- A fixed axle for a rope sheave that carries a robot's counterweight.
- It goes through two steel side plates, each 6 mm thick, 72 mm apart over their outsides, with reamed 25 mm holes.
- Between them sit the sheave's two ball bearings (25 mm bore, 15 mm wide, centres 35 mm apart) with a sleeve and spacers that fill the 60 mm gap.
- The axle must draw plates, spacers and inner rings tight together, and come out to one side for a change of ropes.
- Load: 1,690 N downward at steady speed, shared by the bearings. A hard stop can more than double it.
- Dusty indoor air.
- Yearly need: 60.

Because the axle does not turn, it can also be the bolt that clamps the stack. It is turned from C45 bar with a head 34 mm across and 5 mm thick, and a shank of 24.98 mm that slides through the bearings and the reamed holes.

The shank is 71 mm long, 1 mm less than the stand's width. A cap screwed to its end therefore presses on the side plate and not on the axle. The end has an M10 thread 22 mm deep. With that one screw out, the axle pulls out by its head.

Bending is slight. Each bearing loads it with 845 N, 15.5 mm from the middle of a side plate, which makes 13 N·m. Even where the thread hollows the shank, that is about 9 MPa, so a hard stop does no harm.

The model, in FreeCAD:

```python
"""Sheave axle."""

import FreeCAD as App
import Part
from FreeCAD import Vector

SHEAVE_BEARING = (25, 52, 15)
STAND_W = 72
AXLE_HEAD_D = 34
PITCH = {4: 0.7, 5: 0.8, 6: 1, 8: 1.25, 10: 1.5, 12: 1.75, 16: 2}


def blind_tap(m, mouth, floor):
    """A thread from mouth to floor, drilled three pitches deeper."""
    depth = 3 * PITCH[m]
    thread = Part.makeCylinder(m / 2, mouth - floor, Vector(0, 0, floor))
    drill = Part.makeCylinder((m - PITCH[m]) / 2, depth, Vector(0, 0, floor - depth))
    return thread.fuse(drill)


def make_sheave_axle():
    d, length = SHEAVE_BEARING[0] - 0.02, STAND_W - 1
    r, head_r = d / 2, AXLE_HEAD_D / 2
    profile = Part.makePolygon([
        Vector(0, 0, -5),
        Vector(head_r - 1, 0, -5),
        Vector(head_r, 0, -4),
        Vector(head_r, 0, -0.5),
        Vector(head_r - 0.5, 0, 0),
        Vector(r, 0, 0),
        Vector(r, 0, length - 1),
        Vector(r - 1, 0, length),
        Vector(0, 0, length),
        Vector(0, 0, -5),
    ])
    axle = Part.Face(profile).revolve(Vector(0, 0, 0), Vector(0, 0, 1), 360)
    return axle.cut(blind_tap(10, length, length - 22))


result = make_sheave_axle()
Part.show(result)
```
